An arm is needed to carry the calf cuff behind the leg from a shank that runs outside it. Datum: the shank's mid-plane (outward positive), the knee's plane (rearward positive), and the arm's own mid-height.

The shank has a fore-and-aft pocket, 50 mm long and centred on the knee's plane. It spans 16 to 30 outward and is 16.2 high. The arm slides in it, 40 mm rearward from its front position, and is clamped. A 4 mm pin at the pocket's centre stands 3.2 out of its floor and must limit that travel.

The cuff's shoe is 26 wide, with a groove 16.2 high whose floor lies at 97 rearward. Its M6 stud sits 104 inward and must move 30 further in. The cuff's shell, 136 wide with 45 mm corners, has its back at 85.

The cuff pushes 580 N fore or aft. Two per machine, 200 a year.

At its innermost the cuff pushes 134 mm inside the mid-plane, so the arm works mainly in bending, seen from above. I mill it from plate in one outline, 16 mm high to fit both grooves. A 14 mm bar runs in the shank, a 12 mm limb slants back at 45 degrees round the shell's corner, and a 12 mm bar crosses behind the calf.

The worst section is the slant's outer end: 580 N x 150 mm on a modulus of 361 mm³, about 240 MPa. That is too near the yield of 6061, but half that of 7075. Corners are rounded to 14 mm.

The front tip reaches 66 mm forward, so the pocket stays full when the arm is 40 back. A 4.1 mm groove in the inner face takes the pin and sets the travel. A through slot gives the stud its 30 mm. The arm is alike above and below, so it turns over for the other leg.

The model, in FreeCAD:

```python
"""Calf arm. Slides fore and aft on the shank, and carries the calf cuff behind the leg."""

import FreeCAD as App
import Part
from FreeCAD import Vector

EDGE = 1.5
ARM_H = 16
ARM_X = (16, 30)
ARM_TIP = -66
ARM_BEND = 33
ARM_BACK = 97
ARM_T = 12
CALF_BACK = 40
CALF_IN = 30
CALF_X = -104


def slot(start, end, width, depth):
    """A round-ended slot sunk into a face."""
    along = (end - start).normalize()
    side = along.cross(depth).normalize() * (width / 2)
    along = along * (width / 2)
    outline = Part.Wire([
        Part.LineSegment(start + side, end + side).toShape(),
        Part.Arc(end + side, end + along, end - side).toShape(),
        Part.LineSegment(end - side, start - side).toShape(),
        Part.Arc(start - side, start - along, start + side).toShape(),
    ])
    return Part.Face(outline).extrude(depth)


(inner, outer), end, slant = ARM_X, CALF_X - CALF_IN - 14, ARM_BACK - ARM_BEND
points = [(inner, ARM_TIP), (outer, ARM_TIP), (outer, ARM_BEND + 3), (outer - slant - ARM_T + 3, ARM_BACK + ARM_T), (end, ARM_BACK + ARM_T), (end, ARM_BACK), (inner - slant, ARM_BACK), (inner, ARM_BEND)]
outline = Part.makePolygon([Vector(x, y, -ARM_H / 2) for x, y in points + points[:1]])
arm = Part.Face(outline).extrude(Vector(0, 0, ARM_H))

bends = [e for e in arm.Edges
         if abs(e.CenterOfMass.z) < 0.01 and e.Length > ARM_H - 0.01
         and len(e.Vertexes) == 2
         and abs(e.Vertexes[0].Z - e.Vertexes[1].Z) > ARM_H - 0.01
         and e.CenterOfMass.y > 0 and e.CenterOfMass.x > end + 0.01]
arm = arm.makeFillet(14, bends)
arm = arm.makeChamfer(EDGE, [e for e in arm.Edges if abs(e.CenterOfMass.z) > ARM_H / 2 - 0.01])

arm = arm.cut(slot(Vector(inner + 4, 0, 0), Vector(inner + 4, -CALF_BACK, 0), 4.1, Vector(-4, 0, 0)))  # for the stop pin
arm = arm.cut(slot(Vector(CALF_X, ARM_BACK, 0), Vector(CALF_X - CALF_IN, ARM_BACK, 0), 6.2, Vector(0, ARM_T, 0)))
arm = arm.cut(Part.makeCylinder(8 / 2, 20, Vector((inner + outer) / 2, ARM_TIP, 0), Vector(0, 1, 0)))

result = arm
Part.show(result)
```
